The lower fins of a twin-boom unmanned aircraft are closed from two half skins, and at the trailing edge these need something inside to be glued to. Please design that backing piece.

The skins' inner faces are flat there. They meet in a line at the trailing edge and open forward at 13.3° in all. The edge is straight and about 290 mm long between the upper fin's root and the skid, and both of those need some room at the ends. Nothing else lies within 25 mm ahead of the edge.

It carries only air load, through glue on both faces. Two per aircraft make 120 a year.

Two skins that meet edge to edge would be held by a line of glue. A wedge between them gives each one a face to lap on.

The wedge is sawn from spruce, which is light and glues well. It starts 5 mm ahead of the trailing edge and ends 22 mm ahead, so each skin gets a 17 mm lap. Nearer the edge it would run out to a feather that breaks in handling; at 5 mm it is still about 1 mm thick. At its front it is about 4.9 mm thick. Each face stands 0.1 mm off its skin for the glue.

Its length of 250 mm leaves about 40 mm of the edge free, shared between the fin's root and the skid. The section is the same all along, so it is cut as a moulding and sawn to length, and one piece fits either fin.

The part in build123d (millimetres):

```python
"""Ventral trailing strip. A wedge inside the trailing edge: both halves lap on it."""

from math import atan2, cos, degrees, hypot, radians, sin, tan
from build123d import *

SKIN = 0.6
BOND = 0.1
SIDES = (1, -1)  # port, starboard
CONTROL_CHORD = 95
CONTROL_R = 11
WEDGE = degrees(atan2(CONTROL_R - SKIN, CONTROL_CHORD))  # half the angle of a control surface's wedge; the strip's own follows from slope, below
CANT = 14
FIN_ROOT, FIN_TIP = ((2733, 594), (3296, 594), 31), ((3221, 957), (3500, 985), 15)  # leading edge, trailing edge, fullness
NOTCH, VENTRAL_TIP = FIN_ROOT[1], ((3350, 322), (3456, 322), 9)  # the upright ventral fin's trailing edge runs straight up to the notch
VENTRAL_RAKE = (VENTRAL_TIP[1][0] - NOTCH[0]) / (NOTCH[1] - VENTRAL_TIP[1][1])
TRAILING_STRIP = (5, 22, 250)


def lean(z):
    """How far the fin stands outboard of the boom's middle."""
    return tan(radians(CANT)) * max(z - NOTCH[1], 0)


def fin_point(y, z):
    return Vector(lean(z), y, z)


FIN_EDGE = (fin_point(*FIN_TIP[1]) - fin_point(*FIN_ROOT[1])).normalized()
FIN_NORMAL = Vector(cos(radians(CANT)), 0, -sin(radians(CANT)))

*runs, length = TRAILING_STRIP
slope = tan(radians(WEDGE)) * hypot(FIN_EDGE.X, FIN_EDGE.Z) / FIN_NORMAL.X * hypot(1, VENTRAL_RAKE)
with BuildPart() as piece:
    with BuildSketch(Plane.YZ):
        Polygon(*[(s * (run * slope - BOND), -run) for s in SIDES for run in runs[::-s]], align=None)
    extrude(amount=length / 2, both=True)

result = piece.part
```
